This robot arm link houses two round drives, for wrist bend and forearm twist. Datum: the wrist's bending axis, in the plane where forearm and wrist pass.
- Both drives: Ø54 body, 39 mm deep, with a Ø66 flange. Six M3 screws and a 3 mm dowel on a 60 mm circle.
- Wrist drive: seats on the datum plane, screws 30° off the hand's direction, dowel 45° clockwise from it.
- Twist drive: seats 130 mm from the axis, facing the elbow, one screw towards the wrist's half, dowel 15° clockwise from it. The next link there is Ø84.
- The wrist swings 128° each way beyond the plane, 78 mm wide.
- A 5.5 mm harness joins the drives' backs. A cap closes the wrist drive's back on a face 33 mm behind the plane, with M3 screws 42 mm towards the elbow at ±14 mm.
- Load: 54 N m peak from either drive, and 33 N m bending at the elbow end.
- 200 a year, visible.

Two drives at right angles in one smooth skin make a hollow that tools reach badly. So the link is investment cast in A356 and heat treated to T6. Only seats, threads and dowel holes are milled, with 1 mm left on the casting for them.

Near the wrist the link is a half body on its own side of the plane, set back 0.5 mm so that the wrist can pass. The full round begins about 53 mm from the axis, behind a blunt ridge whose flanks slope away to let the wrist fold 128°.

The elbow end is Ø84, flush with the next link, with a 4 mm wall. Six ribs stand in from it to hold the twist drive's body, and they take its screws. The rib at the dowel is 18 mm wide and the others 8. They are bored 42 mm deep.

Peak torque is 54 / 0.030 = 1,800 N at the screw circle, shared by the clamping of six screws and the dowel. A pocket 16 mm wide under the cap leads the harness across.

CAD program (FreeCAD, mm):

```python
"""Forearm."""

import math

import FreeCAD as App
import Part
from FreeCAD import Vector


def circle_of(diameter, count, start=0):
    """Spots on a bolt circle."""
    turns = [math.radians(start + k * 360 / count) for k in range(count)]
    return [(diameter / 2 * math.cos(t), diameter / 2 * math.sin(t)) for t in turns]


PITCH = {3: 0.5}
LEAD_IN = 0.4  # chamfer on pilots and seats
PIN_PLAY = 0.03
STOCK = 1  # machining allowance on castings
MODULE_OD, MODULE_CIRCLE, MODULE_SCREW, MODULE_COUNT, MODULE_FLANGE, MODULE_CAN = 66, 60, 3, 6, 4, 54
CASE_PIN_L = 14
WRIST_SEAM = 130
RUN_GAP = 1  # between links that turn on each other
MODULE_TURNS = (-30, -30, 60, 60, 60, 120, 240)  # of each module in its link, so that its driver's sockets face their cables
FOREARM_ROWS = ((0, 39, 45, -45, 0.9, 0.9), (-18, 37.5, 45, -45, 0.85, 0.9), (-48, 36, 43, -45, 0.2, 0.7), (-78, 39.5, 42, -44, 0.03, 0.35),
                (-105, 41.5, 42, -42.5, 0, 0.1), (-133, 42, 42, -42, 0, 0))
WRIST_FOLD = 128
RIB, PIN_RIB, RIB_BORE = 8, 18, 42  # ribs that centre a module and take its screws and dowel, and how deep they are bored
FOREARM_CAP_Y, WRIST_CAP_TAIL, WRIST_CAP_SCREWS = -33, 88, [(-42, -14), (-42, 14)]
FOREARM_POCKET = ((-82, -20), (-8, 8))
ALONG_Z = App.Placement()
ALONG_Y = App.Placement(Vector(), App.Rotation(Vector(1, 1, 1), 240))  # features drawn in (z, x) that run along y


def outline(*corners):
    """A face from corners (u, v) or (u, v, radius)."""
    points = [Vector(c[0], c[1], 0) for c in corners]
    ends = []
    for k, corner in enumerate(corners):
        here, radius = points[k], corner[2] if len(corner) > 2 else 0
        if not radius:
            ends.append((here, here, here))
            continue
        back = (points[k - 1] - here).normalize()
        on = (points[(k + 1) % len(points)] - here).normalize()
        half = back.getAngle(on) / 2
        run = radius / math.tan(half)
        middle = here + (back + on).normalize() * (radius / math.sin(half) - radius)
        ends.append((here + back * run, middle, here + on * run))
    edges = []
    for k, (start, middle, end) in enumerate(ends):
        if (start - ends[k - 1][2]).Length > 1e-6:
            edges.append(Part.LineSegment(ends[k - 1][2], start).toShape())
        if (end - start).Length > 1e-6:
            edges.append(Part.Arc(start, middle, end).toShape())
    return Part.Face(Part.Wire(edges))


def panel(us, vs, radius=0):
    """A rectangle between limits, with round corners."""
    return outline((us[0], vs[0], radius), (us[1], vs[0], radius), (us[1], vs[1], radius), (us[0], vs[1], radius))


def prism(face, a, b, on=ALONG_Z):
    """Extrudes a face from a to b along the placement's z."""
    return face.translated(Vector(0, 0, a)).extrude(Vector(0, 0, b - a)).transformed(on.toMatrix())


def block(xs, ys, zs):
    return Part.makeBox(xs[1] - xs[0], ys[1] - ys[0], zs[1] - zs[0], Vector(xs[0], ys[0], zs[0]))


def drum(diameter, a, b, spot=(0, 0), on=ALONG_Z):
    """A cylinder from a to b along the placement's z."""
    cylinder = Part.makeCylinder(diameter / 2, abs(b - a), Vector(spot[0], spot[1], min(a, b)))
    return cylinder.transformed(on.toMatrix())


def tapped(size, mouth, end, spots, on=ALONG_Z):
    """Blind threads, drilled three pitches deeper."""
    drill = round(size - PITCH[size] + 0.01, 1)
    tip = end + math.copysign(3 * PITCH[size], end - mouth)
    return [drum(size, mouth, end, spot, on).fuse(drum(drill, end, tip, spot, on)) for spot in spots]


def seat_bore(diameter, mouth, end, on=ALONG_Z):
    """A bore with a lead-in."""
    way = math.copysign(1, end - mouth)
    lead = Part.makeCone(diameter / 2 + LEAD_IN, diameter / 2, LEAD_IN, Vector(0, 0, mouth), Vector(0, 0, way))
    hole = Part.makeCylinder(diameter / 2, abs(end - mouth) - LEAD_IN, Vector(0, 0, mouth + way * LEAD_IN), Vector(0, 0, way))
    return lead.fuse(hole).transformed(on.toMatrix())


def skin_section(z, half, back, front, full_back, full_front):
    """An outline at height z: half wide in x, from front to back in y. Fullness 0 is an ellipse and 1 nearly square."""
    middle, edges = (front + back) / 2, []
    for sx, y, full, flip in ((1, back, full_back, 1), (-1, back, full_back, -1), (-1, front, full_front, 1), (1, front, full_front, -1)):
        k, m = 0.414 + 0.536 * full, 0.776 + 0.224 * full
        poles = [Vector(sx * half * u, middle + (y - middle) * v, z) for u, v in ((1, 0), (1, k), (m, m), (k, 1), (0, 1))]
        curve = Part.BezierCurve()
        curve.setPoles(poles[::flip])
        edges.append(curve.toShape())
    return Part.Wire(edges)


def flowing(rows, count=26):
    """Rows at even steps on curves through the given ones that never overshoot them."""
    steps = [math.hypot(b[0] - a[0], max(abs(v - u) for u, v in zip(a[1:4], b[1:4]))) for a, b in zip(rows, rows[1:])]
    rates = [[(v - u) / h for u, v in zip(a, b)] for a, b, h in zip(rows, rows[1:], steps)]
    slopes = [rates[0], *([2 * p * q / (p + q) if p * q > 0 else 0 for p, q in zip(a, b)] for a, b in zip(rates, rates[1:])), rates[-1]]
    out = []
    for i in range(count):
        s, k = i * sum(steps) / (count - 1), 0
        while k < len(steps) - 1 and s > steps[k]:
            s, k = s - steps[k], k + 1
        t, h = s / steps[k], steps[k]
        out.append([(1 + 2 * t) * (1 - t) ** 2 * a + t * (1 - t) ** 2 * h * p + t * t * (3 - 2 * t) * b + t * t * (t - 1) * h * q
                    for a, b, p, q in zip(rows[k], rows[k + 1], slopes[k], slopes[k + 1])])
    return out


def skin(rows):
    """A link's smooth body through falling rows (z, half, back, front, fullness, fullness).
    It closes above its first row as a drum about y with softened rims."""
    z, radius, back, front, *full = rows[0]
    crown = []
    for angle in (83, 77, 69, 58, 45, 30, 15):
        rise = math.sin(math.radians(angle))
        wide = (1 - rise ** 9) ** (1 / 9)
        crown.append((z + radius * rise, radius * math.cos(math.radians(angle)), back * wide, front * wide,
                      *(f * (1 - 0.45 * rise ** 3) for f in full)))
    return Part.makeLoft([skin_section(*row) for row in flowing([*crown, *rows])], True, False, False, 8)


def ring_holes():
    """The module's bolt circle."""
    return circle_of(MODULE_CIRCLE, MODULE_COUNT, 180 / MODULE_COUNT)


def case_pin(turn=0):
    return circle_of(MODULE_CIRCLE, 1, 180 + 90 / MODULE_COUNT + turn)


def case_pin_reach():
    """How far the case's dowel stands out of the carrier's flange, into the gear and into the link."""
    return (CASE_PIN_L - MODULE_FLANGE) / 2


def wrist_pin():
    """The dowel of the module that hangs overturned in the end of the forearm."""
    return [(x, -y) for x, y in case_pin(MODULE_TURNS[4])]


def ribbed_room(room, pin):
    """A link's cored hollow along z, less the ribs that stand in to the module's can. The rib beside the spot pin is wider, for the dowel."""
    x, y = pin
    near = min(ring_holes(), key=lambda spot: math.hypot(spot[0] - x, spot[1] - y))
    axis = Vector(0, 0, 1)
    rib = block((MODULE_CAN / 2 - 3, MODULE_CAN / 2 + 27), (-RIB / 2, RIB / 2), (-300, 300))
    pin_rib = block((MODULE_CAN / 2 - 7, MODULE_CAN / 2 + 27), (-PIN_RIB / 2, PIN_RIB / 2), (-300, 300))
    ribs = pin_rib.rotated(Vector(), axis, math.degrees(math.atan2(y + near[1], x + near[0])))
    ribs = ribs.multiFuse([rib.rotated(Vector(), axis, (k + 0.5) * 360 / MODULE_COUNT) for k in range(MODULE_COUNT)])
    return room.cut(ribs.cut(drum(MODULE_CAN - 2 * STOCK, -300, 300)))


def wrist_room(rows):
    mouth = 2 * rows[-1][1] - 8
    profile = ((mouth, 26 - WRIST_SEAM), (59, 42 - WRIST_SEAM), (46, -72), (20, -62))
    room = drum(mouth, -200, 26 - WRIST_SEAM)
    for (d1, z1), (d2, z2) in zip(profile, profile[1:]):
        room = room.fuse(Part.makeCone(d1 / 2, d2 / 2, z2 - z1, Vector(0, 0, z1)))
    room = room.rotated(Vector(), Vector(0, 0, 1), -90)
    return ribbed_room(room, wrist_pin()[0])


def wrist_half(rows):
    """Forearm and wrist meet face to face at y = 0; each gives up the other's side as far as that one swings."""
    clear, lean = rows[0][1] - 0.5, math.radians(178 - WRIST_FOLD)
    nose, flank = clear / math.sin(lean), 60 / math.tan(lean)
    swing = outline((80, 60), (-nose - flank, 60), (-nose, 0, 8), (-nose - flank, -60), (80, -60))
    half = skin(rows).cut(prism(swing, -RUN_GAP / 2, 80, ALONG_Y))
    half = half.cut(block((-80, 80), (-80, 80), (-200, -WRIST_SEAM)))
    return half.cut(wrist_room(rows))


# The wrist drive seats in the hub about y, the twist drive in the end at -z.
arm = wrist_half(FOREARM_ROWS)
arm = arm.fuse(drum(MODULE_OD, -RUN_GAP, 0, on=ALONG_Y)).removeSplitter()
arm = arm.cut(block((-80, 80), (-80, FOREARM_CAP_Y), (-WRIST_CAP_TAIL, 80)))
arm = arm.cut(prism(panel(*FOREARM_POCKET, 6), -80, -6, ALONG_Y))

# The seat of the module at -z.
arm = arm.cut(seat_bore(MODULE_CAN, -WRIST_SEAM, RIB_BORE - WRIST_SEAM))
holes = tapped(MODULE_SCREW, -WRIST_SEAM, 9 - WRIST_SEAM, ring_holes())
holes.append(drum(3 + PIN_PLAY, -WRIST_SEAM, case_pin_reach() + 1.5 - WRIST_SEAM, wrist_pin()[0]))

arm = arm.cut(seat_bore(MODULE_CAN, 0, -80, ALONG_Y))
holes += tapped(MODULE_SCREW, 0, -9, ring_holes(), ALONG_Y)
holes.append(drum(3 + PIN_PLAY, 0, -case_pin_reach() - 1.5, case_pin(MODULE_TURNS[5])[0], ALONG_Y))
holes += tapped(3, FOREARM_CAP_Y, FOREARM_CAP_Y + 7, WRIST_CAP_SCREWS, ALONG_Y)
for hole in holes:
    arm = arm.cut(hole)

result = arm.removeSplitter()
Part.show(result)
```
